Needed at 1,200 a year, four to a lounger, this hidden fitting holds a 40 mm thick leg panel under the platform's side rail, and the buyer must be able to undo it from the rail. Taking the crossing of the rail's centre line and the panel's mid-plane as datum, two M8 button-head bolts, with heads 14 mm across, enter the rail from below 35 mm either side along it, and countersunk 4 mm wood screws go down into the panel's top edge. That edge can be rebated up to 4 mm deep, from 16 mm outboard to 130 mm inboard of the datum. Each fitting hangs about 30 N of leg when the lounger is lifted, takes 75 N lengthwise when it is dragged, and stays out in the rain.

The bolts lie along the rail and the screws along the panel, so the natural shape is a flat T with no bends. The loads are small; thickness comes from the screws. Their 8 mm heads need a countersink about 2 mm deep, and 3 mm sheet holds that and still fits the rebate.

Stainless steel 304 stands the rain. The outline is laser-cut, the screw holes are countersunk, and tumbling takes off the burrs.

The wings are 100 mm long and 30 wide, with 9 mm holes for the M8 bolts. At 35 mm out, the bolt heads clear the panel's faces by 8 mm, so a key reaches them. The tail runs 80 mm inboard with screws at 10 and 62 mm; that spacing keeps the panel from twisting on the plate. Corners have a 4 mm radius.

The part in OpenSCAD (millimetres):

```openscad
// Leg bracket. A flat T: its tail is screwed to the leg, its wings are bolted under the side rail.

$fn = 96;
eps = 0.01;

BRACKET_L = 100;
BRACKET_W = 30;
BRACKET_TAIL = 80;
BRACKET_T = 3;
BRACKET_R = 4;
BRACKET_BOLT_Y = 35;
BRACKET_SCREW_X = [-10, -62];
BOLT_HOLE = 9;
SCREW_HOLE = 4.5;
SCREW_HEAD = 8.4;

module tail() {
    translate([-BRACKET_TAIL, -BRACKET_W / 2])
        square([BRACKET_TAIL, BRACKET_W]);
}

// Rounds the outer and the inner corners of a profile.
module rounded(r) {
    offset(r = r) offset(r = -2 * r) offset(delta = r) children();
}

// Through hole with a 90 degree countersink in the top face.
module screw_hole() {
    translate([0, 0, -eps])
        cylinder(h = BRACKET_T + 2 * eps, d = SCREW_HOLE);
    translate([0, 0, BRACKET_T - SCREW_HEAD / 2])
        cylinder(h = SCREW_HEAD / 2 + eps, r1 = 0, r2 = SCREW_HEAD / 2 + eps);
}

module bracket() {
    difference() {
        linear_extrude(height = BRACKET_T)
            rounded(BRACKET_R)
                union() {
                    square([BRACKET_W, BRACKET_L], center = true);
                    tail();
                }

        for (y = [-BRACKET_BOLT_Y, BRACKET_BOLT_Y])
            translate([0, y, -eps])
                cylinder(h = BRACKET_T + 2 * eps, d = BOLT_HOLE);

        for (x = BRACKET_SCREW_X)
            translate([x, 0, 0])
                screw_hole();
    }
}

bracket();
```
